This part closes the inboard side of a rotating wheel hub that contains a motor, and carries one of its two bearings; the yearly need is 400. Measure from the aluminium shell's mouth, positive inboard. The mouth is 124 mm across outside and 108 mm in the bore, with six M4 threads on a 116 mm circle. The bearing, 42 × 12 mm, lies from -5 to 7 mm; its outer ring turns with the hub and carries up to 910 N. A 32 × 4 mm lip seal runs on a fixed 25 mm sleeve. A wheel rim with a 72 mm bore and a 5 mm web centres on this part, and the same M4 × 16 screws clamp it. Inside, a fixed circuit board begins at -7.4 mm; outside, the fixed suspension begins at 15 mm. The joint with the shell must keep out splashes (IP44), with a 1.5 mm O-ring.

Bearing, shell and rim must share one axis. The spigot, bearing seat and seal seat are therefore turned in one chucking, from 6061 bar like the shell. The boss for the rim lies on the other side of the flange, so it is turned in a second chucking, in soft jaws bored to fit the spigot. The part is anodised against splashes.

The spigot is 107.94 mm in diameter and 5 mm long, short enough to clear the circuit board. Its groove, 105.7 mm at the floor, squeezes the O-ring by 23%. The bearing seat is 41.98 mm, a press fit, because the outer ring turns under load. It is 12.2 mm deep, so the ring has 0.2 mm of room endwise. Behind it is a 32 mm seat for the seal.

The flange is only 3 mm thick. After the 5 mm rim web, that leaves 8 mm of each screw in the shell. A 71.94 mm boss centres the rim and ends at 12 mm, 3 mm short of the suspension. Six 4.5 mm holes pass the screws.

CAD program (CadQuery, mm):

```python
"""Hub cover. The origin lies in the wheel's middle plane and z points outboard: the shell's mouth is at z = -29, and a place x mm inboard of it at z = -29 - x."""

from math import hypot
import cadquery as cq

LEAD_IN = 0.5
CLEAR = {2: 2.2, 3: 3.4, 4: 4.5, 5: 5.5, 6: 6.6, 8: 9}
HUB_D, HUB_HALF, BOSS_D, BOSS_END = 124, 32, 72, -41
PILOT_PLAY = 0.06
HUB_PCD = 116
HUB_SCREWS = 6
HUB_BEARING, HUB_BEARING_AT = (20, 42, 12, 27), 24  # 6004
ROTOR_D = 108
SHELL_MOUTH = -29
CHAMBER_D = 36
SEAL_D = 32
GROOVE_D = 105.7
GROOVE_W = 2
GROOVE_AT = SHELL_MOUTH + 1.2
END_FLOAT = 0.2
HUB_SEAT_D = HUB_BEARING[1] - 0.02
SEAT_END = HUB_BEARING_AT + HUB_BEARING[2]
COVER_INBOARD = [(SEAL_D / 2, BOSS_END), ((BOSS_D - PILOT_PLAY) / 2, BOSS_END, 1), ((BOSS_D - PILOT_PLAY) / 2, -HUB_HALF), (HUB_D / 2, -HUB_HALF, LEAD_IN), (HUB_D / 2, SHELL_MOUTH)]
COVER_SPIGOT = [(HUB_BEARING[1] / 2 + 1, -HUB_BEARING_AT), ((ROTOR_D - PILOT_PLAY) / 2, -HUB_BEARING_AT, LEAD_IN), ((ROTOR_D - PILOT_PLAY) / 2, SHELL_MOUTH), (HUB_D / 2, SHELL_MOUTH)]
COVER_INSIDE = [(HUB_BEARING[1] / 2 + 1, -HUB_BEARING_AT), (HUB_SEAT_D / 2, -HUB_BEARING_AT, LEAD_IN), (HUB_SEAT_D / 2, -SEAT_END - END_FLOAT), (CHAMBER_D / 2, -SEAT_END - END_FLOAT),
                (CHAMBER_D / 2, -SEAT_END - 1), (SEAL_D / 2, -SEAT_END - 1, 0.3), (SEAL_D / 2, BOSS_END)]


def chamfered(outline):
    """The corners of a turned outline, with each chamfer put in."""
    corners = []
    for k, (r, z, *size) in enumerate(outline):
        for other in (outline[k - 1], outline[k + 1]) if size else ():
            part = size[0] / hypot(other[0] - r, other[1] - z)
            corners.append((r + (other[0] - r) * part, z + (other[1] - z) * part))
        if not size:
            corners.append((r, z))
    return corners


def half_section(*runs):
    """The face to revolve about z, from runs of corners that follow each other round it."""
    corners = list(dict.fromkeys(corner for run in runs for corner in run))
    return cq.Workplane("XZ").polyline(corners).close()


cover = half_section(chamfered(COVER_INBOARD), chamfered(COVER_SPIGOT)[::-1], chamfered(COVER_INSIDE)).revolve(360, (0, 0, 0), (0, 1, 0))
groove = half_section([(GROOVE_D / 2, GROOVE_AT), (HUB_D / 2, GROOVE_AT), (HUB_D / 2, GROOVE_AT + GROOVE_W), (GROOVE_D / 2, GROOVE_AT + GROOVE_W)]).revolve(360, (0, 0, 0), (0, 1, 0))

result = (
    cover.cut(groove)
    .copyWorkplane(cq.Workplane("XY"))
    .polarArray(HUB_PCD / 2, 0, 360, HUB_SCREWS)
    .hole(CLEAR[4])
)
```
